- This pin joins two links of a robot arm at a free-turning elbow.
- Datum: outer face of the first bearing's inner ring, z = 0, with the stack running toward −z.
- Two ball bearings, bore 8 mm, fill z 0 to −7. Their inner rings are 9.1 mm across; the shields and outer rings around them must not be touched.
- A metal bush, bore 4.05 mm, follows to z −8.9.
- An M4 self-locking nut, 5 mm high, sits on the bush in a pocket that keeps it from turning. The pin is tightened from the other end, with 0.6 N m beyond the nut's drag.
- A housing wall passes at z +5.
- The links push on the elbow with 63 N at motor stall, 15° from straight; indoor use.
- 1,500 a year.

The pin has to clamp the inner rings and nothing else. Its shank is 7.98 mm across and 6.6 mm long, 0.4 mm shorter than the two bearings, so the nut's force goes through rings and bush rather than onto the shank's end.

Under the 9.8 mm head a step of 9.1 mm, 0.2 mm high, bears on the inner ring and holds the head off the shield. Head and step together rise 1.6 mm, well inside the wall at 5 mm.

The M4 end reaches z −14.5, 0.6 mm past the nut. Tightening gives about 0.6 / (0.2 × 0.004) = 750 N, or 85 MPa in the thread's 8.8 mm², which stainless steel 303 bears.

Shank, step and thread are turned from bar in one chucking and so run true to each other. A 3 mm hexagon socket, 2.5 mm deep, takes the key.

CAD program (OpenSCAD, mm):

```openscad
// Elbow pin.

$fn = 96;
eps = 0.01;

BEARING_BORE = 8;
BEARING_W = 3.5;
RACE_D = 9.1;
PIN_HEAD_D = 9.8;
PIN_HEAD_H = 1.4;
PIN_STEP = 0.2;
PIN_L = 14.5;
PIN_PLAY = 0.02;
PIN_HEX = 3;
PIN_THREAD = 4;
PIN_SHANK = 2 * BEARING_W - 0.4;

PIN_SOCKET = 2.5;

// A profile of (r, z), revolved about z.
module turned(points) {
    rotate_extrude() polygon(points);
}

// The step that bears on the inner ring lies on z = 0; the M4 end points down.
module elbow_pin() {
    top = PIN_STEP + PIN_HEAD_H;
    r = PIN_THREAD / 2;
    shank = (BEARING_BORE - PIN_PLAY) / 2;

    difference() {
        turned([
            [0, -PIN_L],
            [r - 0.5, -PIN_L],
            [r, 0.5 - PIN_L],
            [r, -PIN_SHANK],
            [shank - 0.3, -PIN_SHANK],
            [shank, 0.3 - PIN_SHANK],
            [shank, 0],
            [RACE_D / 2, 0],
            [RACE_D / 2, PIN_STEP],
            [PIN_HEAD_D / 2, PIN_STEP],
            [PIN_HEAD_D / 2, top - 0.4],
            [PIN_HEAD_D / 2 - 0.4, top],
            [0, top]
        ]);

        // hex socket, PIN_HEX across flats
        translate([0, 0, top - PIN_SOCKET])
            cylinder(r = PIN_HEX / 2 / cos(30), h = PIN_SOCKET + eps, $fn = 6);

        // drilled bottom; half a facet of turn keeps its corners off the hex flats
        rotate([0, 0, 180 / $fn])
            turned([
                [0, top + eps],
                [PIN_HEX / 2, top + eps],
                [PIN_HEX / 2, top - PIN_SOCKET - 0.2],
                [0, top - PIN_SOCKET - 0.2 - PIN_HEX / 2 * tan(20)]
            ]);
    }
}

elbow_pin();
```
